- Glossy facing for the wall that a robot vacuum backs up to. It frames the charging pins and the infrared beacon, and is the dock's most visible face.
- Datum: the wall's centreline, heights from the floor.
- Wall: flat, 198 wide, up to height 119. It can be recessed to suit.
- Suction nozzle: 49.7 × 35.1, centred at height 30.4, standing out of the wall.
- Charging pins: round collars of 9.8 diameter at ±31.4, height 71.5.
- Beacon window: a separate plate, 51 × 30, centred at height 93.
- The parked robot's rear stays 8 mm from the wall.
- Dust, wiping with a damp cloth, and now and then a bump from a badly aimed robot.
- 100,000 a year.

A visible face that gets bumped suits polycarbonate: it takes a polish from the mould and doesn't crack. Every opening runs straight through, so the plate needs no slides.

It measures 168 × 75.1 mm, from height 43.4 to 118.5, which covers both pins and the beacon. The lower edge is notched 51.4 mm wide and 5.4 mm deep, and so passes over the nozzle's top with about 0.85 mm of clearance.

At 1.6 mm thick, the plate takes little of the 8 mm in front of the wall.

The holes follow their neighbours closely, because gaps show on a glossy face. The beacon's opening is 0.4 mm larger all round, and the 10.2 mm pin holes leave 0.2 mm round the collars. There are no clips or screw holes: the panel is glued into a shallow recess.

CAD program (build123d, mm):

```python
"""Dock panel, lying on its back: x runs from the wall's centreline, y is the height from the floor, z points out of the wall."""

from build123d import *

SIDES = (1, -1)                  # right, left, as one faces the panel
CONTACT_Z = 68
BAY_TOP = 119
PANEL_W = 168
PANEL_LOW = 43.4
PANEL_T = 1.6
BEACON_W = 51
BEACON_H = 30
BEACON_Z = 93
NOZZLE_W = 49
NOZZLE_H = 34.4
NOZZLE_Z = 30.4
PIN_X = 31.4
PIN_Z = CONTACT_Z + 3.5


def rect(x0, x1, y0, y1, r=0):
    with BuildSketch() as sketch:
        with Locations(((x0 + x1) / 2, (y0 + y1) / 2)):
            RectangleRounded(abs(x1 - x0), abs(y1 - y0), r) if r else Rectangle(abs(x1 - x0), abs(y1 - y0))
    return sketch.face()


def centred(w, h, r=0, x=0, y=0):
    return rect(x - w / 2, x + w / 2, y - h / 2, y + h / 2, r)


def panel_outline(grow=0):
    """Notched for the nozzle."""
    return rect(-PANEL_W / 2 - grow, PANEL_W / 2 + grow, PANEL_LOW - grow, BAY_TOP - 0.5 + grow) - centred(NOZZLE_W + 2.4 - 2 * grow, NOZZLE_H + 2.4 - 2 * grow, 4, 0, NOZZLE_Z)


with BuildPart() as part:
    with BuildSketch():
        add(panel_outline())
        add(centred(BEACON_W + 0.8, BEACON_H + 0.8, 1.4, 0, BEACON_Z), mode=Mode.SUBTRACT)
        with Locations(*[(s * PIN_X, PIN_Z) for s in SIDES]):
            Circle(5.1, mode=Mode.SUBTRACT)
    extrude(amount=PANEL_T)

result = part.part
```
